Under the chains of a live roller conveyor we need a fixed guard, 2337 mm long, that closes them in from below and from the load's side up to axle height. 200 a year, for a dry, dusty hall.

Datum: the chain-side rail's inner face, mid-length and underside. The rail's lower inner corner has an 11.4 mm outside radius. Flat cross members pass beneath the rail at datum height.

The guard's side wall stands 117.5 mm inboard, in line with a removable upper wall that ends 67 mm up. Twenty-two rollers of 63.5 mm pass through it, skewed 4.23 degrees, centred 66.5 mm up and 101.88 mm apart from -1032.3 mm. They lift out upward. Openings beside them may be 6 mm at most.

A drive chain passes down through the floor, centred 21.9 mm inboard and 910.4 mm along. It takes up 27 mm along the axles by 100 mm. A case under the floor encloses the chain and its opening.

A folded angle gives both the floor and the side wall in one piece. It is 3 mm S235, laser cut and folded, then welded into the frame and powder coated with it.

- **Wall.** It is 66 mm high, which leaves a 1 mm seam under the upper wall. Ending near axle height makes each roller opening a half circle, open at the top, so rollers lift out past a guard that stays welded in.
- **Scallops.** They are cut to 72 mm diameter, about 4 mm clear of each roller and inside the 6 mm limit.
- **Floor.** It runs 3.6 mm past the rail's inner face, under the bend, where there is just 3.1 mm of height for the 3 mm sheet. Its underside is therefore level with the rail's, and the cross members lie flat against both.
- **Chain window.** 36 × 120 mm, turned 4.23 degrees with the rollers. The chain has 4.5 mm at each side and 10 mm at each end.

The part in CadQuery (millimetres):

```python
"""Lower guard. The origin is on the wall's load-side face, 117.5 mm inboard of the rail's inner face; x points to the rail."""

import math
import cadquery as cq

IN = 25.4
GUARD_T = 3
CORNER_R = 6
BED_L = 92 * IN
BETWEEN_RAILS = 49 * IN  # leaves a lane of 44 3/8 in between guide and chain guard
WEB_X = BETWEEN_RAILS / 2
FLANGE = 1.5 * IN
EDGE_X = WEB_X + FLANGE
BED_Z = 31.75 * IN
CHAIN_RAIL_H = 130
AXLE_Z = BED_Z + (CHAIN_RAIL_H + GUARD_T) / 2
ROLLERS = 22
CENTRES = 4 * IN
SLANT = 3.625 * IN / BETWEEN_RAILS
SKEW = math.atan(SLANT)
ROLLER_Y = [(i - (ROLLERS - 1) / 2) * CENTRES / math.cos(SKEW) for i in range(ROLLERS)]
CHAIN_X = 602
DRIVEN = 19  # index of the roller that the drive chain turns
GUARD_W, GUARD_R = 6.125 * IN, 6
GUARD_X = EDGE_X - GUARD_W
GUARD_H = AXLE_Z - BED_Z
GUARD_TUCK = 3.6  # the lower guard ends under the chain rail's bend
GUARD_SEAM = 0.5
SCALLOP_D = 72
WINDOW_W, WINDOW_L = 36, 120  # for the drive chain


def angle_section(across, up, t, radius):
    """A formed angle: its heel at the origin, one leg along +x, the other along z (down if negative)."""
    side = math.copysign(1, up)
    outer = radius + t
    return (
        cq.Workplane("XZ")
        .moveTo(outer, 0)
        .lineTo(across, 0)
        .lineTo(across, side * t)
        .lineTo(outer, side * t)
        .tangentArcPoint((-radius, side * radius))
        .lineTo(t, up)
        .lineTo(0, up)
        .lineTo(0, side * outer)
        .tangentArcPoint((outer, -side * outer))
        .close()
    )


def guard(way, width):
    """Half of the chain guard, its heel on the y axis; the scalloped wall rises (1) or hangs (-1)."""
    scallops = (
        cq.Workplane("YZ")
        .pushPoints([(y + (GUARD_X + GUARD_T / 2) * SLANT, way * GUARD_H) for y in ROLLER_Y])
        .circle(SCALLOP_D / 2)
        .extrude(GUARD_T)
    )
    return (
        angle_section(width, way * (GUARD_H - GUARD_SEAM), GUARD_T, GUARD_R)
        .extrude(BED_L / 2, both=True)
        .cut(scallops)
    )


window = (
    cq.Workplane("XY")
    .rect(WINDOW_W, WINDOW_L)
    .extrude(GUARD_T)
    .edges("|Z")
    .fillet(CORNER_R)
    .rotate((0, 0, 0), (0, 0, 1), math.degrees(SKEW))
    .translate((CHAIN_X * math.cos(SKEW) - GUARD_X, CHAIN_X * math.sin(SKEW) + ROLLER_Y[DRIVEN], 0))
)

result = guard(1, WEB_X + GUARD_TUCK - GUARD_X).cut(window)
```
